Needed: 300 a year of a stand that holds a satellite antenna's post 48 above the deck of a road-marking robot, in all weathers. From the point on the deck under the post's axis, y rearward, M4 threads lie at x = ±43, y = -12 and 30; a 20 mm hole for the 4 mm antenna lead is at y = 25, and a hose hole begins at x = 55. The post is 19 in diameter with an M8 thread in its foot, and with its antenna it weighs 0.46 kg, centred about 105 above that foot; handling shakes it at up to 2 g sideways.

The load is small: 9 N at 105 mm is about 1 N m. Stiffness and weather matter more, so I take 3 mm stainless 304, laser-cut, bent to a top hat, tumbled and passivated. If the section through the post's hole, 53 mm of metal, took the whole moment, it would see 12 MPa.

The top is 64 wide and 62 long, with a 9 mm hole for an M8 screw from below. The hat's open ends let the lead pass underneath to its hole in the deck, and the top covers that hole from above. The feet reach 51 out, which gives the M4 heads a flat seat and stays 4 clear of the hose hole.

The model, in build123d:

```python
"""Antenna bracket. y to the rear, z up; origin on the road under the robot's axle, so the point on the deck under the post's axis is (0, -578, 330)."""

from build123d import *

UP = (0, 0, 1)
DOWN = (0, 0, -1)
AFT = (0, 1, 0)
BOTH = (1, -1)
HANG = (Align.CENTER, Align.CENTER, Align.MAX)
CLEAR = {3: 3.4, 4: 4.5, 5: 5.5, 6: 6.6, 8: 9}
PLATE = 3
DECK_Z = 330
MOUNT_Z, FRONT_POST_Y, REAR_POST_Y = 378, -578, 82
BRACKET_HALF, BRACKET_Y, HAT_FOOT, HAT_SCREW = 32, (-600, -538), 19, 11
GRIP_T = 4


def seat(x, y, z, out=UP):
    """Where a screw's head bears; its z points out of the work."""
    return Location(Plane((x, y, z), z_dir=out))


BRACKET_SCREWS = [seat(s * (BRACKET_HALF + HAT_SCREW), y, DECK_Z + PLATE) for s in BOTH for y in (-590, -548)]
POST_SCREWS = [seat(0, FRONT_POST_Y, MOUNT_Z - PLATE, DOWN), seat(0, REAR_POST_Y, MOUNT_Z - GRIP_T, DOWN)]


def holes(seats, d, depth=8):
    """Holes under those seats, in the part being built."""
    with Locations(*seats):
        Cylinder(d / 2, depth, align=HANG, mode=Mode.SUBTRACT)


def inset(outline, by, closed=True):
    """The outline's corners, with every edge moved to its left."""
    corners = [Vector(p) for p in outline]
    lefts = [Vector(a.Y - b.Y, b.X - a.X).normalized() for a, b in zip(corners, corners[1:] + corners[:closed])]
    pairs = zip(lefts[-1:] + lefts, lefts) if closed else zip(lefts[:1] + lefts, lefts + lefts[-1:])
    return [p + (m + n) * (by / (1 + m.dot(n))) for p, (m, n) in zip(corners, pairs)]


def bent(plane, points, t):
    """The section of a bent strip; the metal lies to the left of the points."""
    face, back = [Vector(p) for p in points], inset(points, t, closed=False)
    with BuildSketch(plane) as section:
        Polygon(*face, *reversed(back), align=None)
        for k in range(1, len(face) - 1):
            leftward = (face[k] - face[k - 1]).cross(face[k + 1] - face[k]).Z > 0
            fillet(section.vertices().sort_by_distance(face[k])[0], 2 * t if leftward else t)
            fillet(section.vertices().sort_by_distance(back[k])[0], t if leftward else 2 * t)
    return section.sketch


def hat(half, top, base, span, t, foot=HAT_FOOT):
    """A top-hat section along y, with its feet on base."""
    points = [(-half - foot, base + t), (-half, base + t), (-half, top), (half, top), (half, base + t), (half + foot, base + t)]
    extrude(bent(Plane.XZ.offset(-span[0]), points[::-1], t), amount=span[1] - span[0], dir=AFT)


with BuildPart() as bracket:
    hat(BRACKET_HALF, MOUNT_Z, DECK_Z, BRACKET_Y, PLATE)
    holes(BRACKET_SCREWS, CLEAR[4])
    holes(POST_SCREWS[:1], CLEAR[8])

result = bracket.part
```
